We need a foot for an underwater vehicle that gets set down and dragged on concrete quays. Four of them sit under the two skid tubes.

Take the tube's axis, midway along the foot, as datum. The tube is 22 mm outside with a 2 mm wall, runs level, and its axis must stand 25 mm above the ground. It has two 3.4 mm pilot holes in its underside, 28 mm either side of the middle, for 4.2 x 16 mm tapping screws with heads 8 mm across and 3.5 mm high. At two of the feet a cable tie, 4.8 x 1.3 mm, goes round the tube at the middle and must pass between tube and foot.

The vehicle weighs 250 N and may land on one foot. Sea water, sand, sun. 40 a year.

Polyethylene slides on concrete, takes up no water and can't corrode, so it suits a foot that is meant to wear. Forty a year are milled from plate.

The block is 88 x 28 x 19 mm. With all 250 N on one foot, its underside bears about 0.1 MPa. A round saddle of 11 mm radius, 5 mm deep, seats the tube and stops the foot from twisting. That leaves 14 mm of plastic under the tube.

The screws go up from below through 4.5 mm holes. Their 9 mm counterbores are 6 mm deep, so the heads lie 2.5 mm above the ground face, and that much can wear away before steel touches concrete. Each screw crosses 8 mm of plastic and has 8 mm left for the tube.

A slot 8 mm wide crosses the middle, 2 mm deeper than the saddle, and clears the 1.3 mm tie. The upright corners are rounded to 4 mm.

CAD program (FreeCAD, mm):

```python
"""Skid pad. The origin is the middle of its ground face, 25 mm below the tube's axis; x runs along the tube and z is up."""

import FreeCAD as App
import Part
from FreeCAD import Vector

CLEAR = {2: 2.4, 2.5: 2.7, 3: 3.4, 4: 4.5, 5: 5.5, 6: 6.6}
TUBE_D = 22
TUBE_R = TUBE_D / 2
SKID_Z = 25
PAD_L = 88
PAD_W = 28
PAD_H = 19
PAD_CORNER = 4
PAD_SCREW_PITCH = 56
PAD_SEAT = 6
PAD_COUNTERBORE_D = 9
PAD_SLOT_W, PAD_SLOT_Z = 8, 12  # lets a tie pass under the skid


def bore(x, d, depth):
    return Part.makeCylinder(d / 2, depth, Vector(x, 0, 0))


pad = Part.makeBox(PAD_L, PAD_W, PAD_H, Vector(-PAD_L / 2, -PAD_W / 2, 0))
pad = pad.makeFillet(PAD_CORNER, [e for e in pad.Edges if e.BoundBox.ZLength > PAD_H / 2])
pad = pad.cut(Part.makeCylinder(TUBE_R, PAD_L, Vector(-PAD_L / 2, 0, SKID_Z), Vector(1, 0, 0)))
pad = pad.cut(Part.makeBox(PAD_SLOT_W, PAD_W, PAD_H, Vector(-PAD_SLOT_W / 2, -PAD_W / 2, PAD_SLOT_Z)))
for x in (-PAD_SCREW_PITCH / 2, PAD_SCREW_PITCH / 2):
    pad = pad.cut(bore(x, PAD_COUNTERBORE_D, PAD_SEAT))
    pad = pad.cut(bore(x, CLEAR[4], PAD_H))

result = pad.removeSplitter()
Part.show(result)
```
